At the top of a robot's frame, two parallel 20 mm crossbars need tying together. This is one of the two ties.

- It starts at the far bar's inner face, level with that bar. Distances count from this face.
- The near bar's middle is 65 mm away. Its underside is 22 mm above the far bar's underside, and it has a 6 mm slot with an M4 slide-in nut. A 2 mm spacer is available.
- At the far bar, a 4 mm plate under the joint is screwed to this part with M4 slide-in nuts at 10 and 30 mm.
- A tray is loaded just below, so at the near bar nothing may stand below the far bar's underside.
- A slap on the robot's stop button may pull the near bar up with 215 N at each tie.
- 40 a year.

Slide-in nuts in the underside ask for a slotted profile, so this is a sawn piece of 20 mm aluminium profile, 85 mm long. It passes under the near bar and ends 10 mm behind that bar's rear face. With 20 mm of height it leaves exactly the 2 mm that the spacer fills.

The near bar is held by an M4 screw from below, 65 mm from the far face. A head under the arm would catch things on the tray, so I mill a 7.5 mm counterbore down to the slot's floor, 6.1 mm deep. The 4 mm head disappears in it and bears on the core, not on the slot's thin lips.

The slap bends the arm most at the far bar: 215 x 65 = 14 N m, or about 20 MPa with a section modulus of 700 mm³. The counterbore lies at the other end, where there is hardly any bending.

CAD program (build123d, mm):

```python
"""Top arm. It runs from the far bar's face, at y = 0, toward -y and passes under the near bar."""

import math
from build123d import *

CLEAR = {2.5: 2.9, 3: 3.4, 4: 4.5, 5: 5.5}  # ISO 273, medium
HEAD_SEAT_D = 7.5
PROFILE = 20
SLOT = 6.2
LIP = 1.6
CAVITY = 11
PROFILE_CORE = 7.8
WEB = 1.5
PROFILE_BORE = 4.2
PROFILE_R = 1.5
HALF = PROFILE / 2
NEAR_Y = -55
FAR_Y = 20
TOP_ARM_BOLT = NEAR_Y - FAR_Y + HALF
SLOT_DEPTH = (PROFILE - PROFILE_CORE) / 2
TOP_ARM_L = FAR_Y - NEAR_Y + HALF


def profile_section():
    floor, lip, skew = PROFILE_CORE / 2, HALF - LIP, WEB / math.sqrt(2)
    half = [(HALF, SLOT / 2), (lip, SLOT / 2), (lip, CAVITY / 2), (CAVITY / 2 + skew, CAVITY / 2), (floor, floor - skew)]
    with BuildSketch() as section:
        RectangleRounded(PROFILE, PROFILE, PROFILE_R)
        with PolarLocations(0, 4):
            Polygon(*half, *[(x, -y) for x, y in half[::-1]], align=None, mode=Mode.SUBTRACT)
        Circle(PROFILE_BORE / 2, mode=Mode.SUBTRACT)
    return section.sketch


with BuildPart() as arm:
    extrude(Plane.XZ * profile_section(), amount=TOP_ARM_L)
    with Locations(Pos(0, TOP_ARM_BOLT, -HALF) * Rot(180, 0, 0)):
        CounterBoreHole(CLEAR[4] / 2, HEAD_SEAT_D / 2, SLOT_DEPTH)

result = arm.part
```
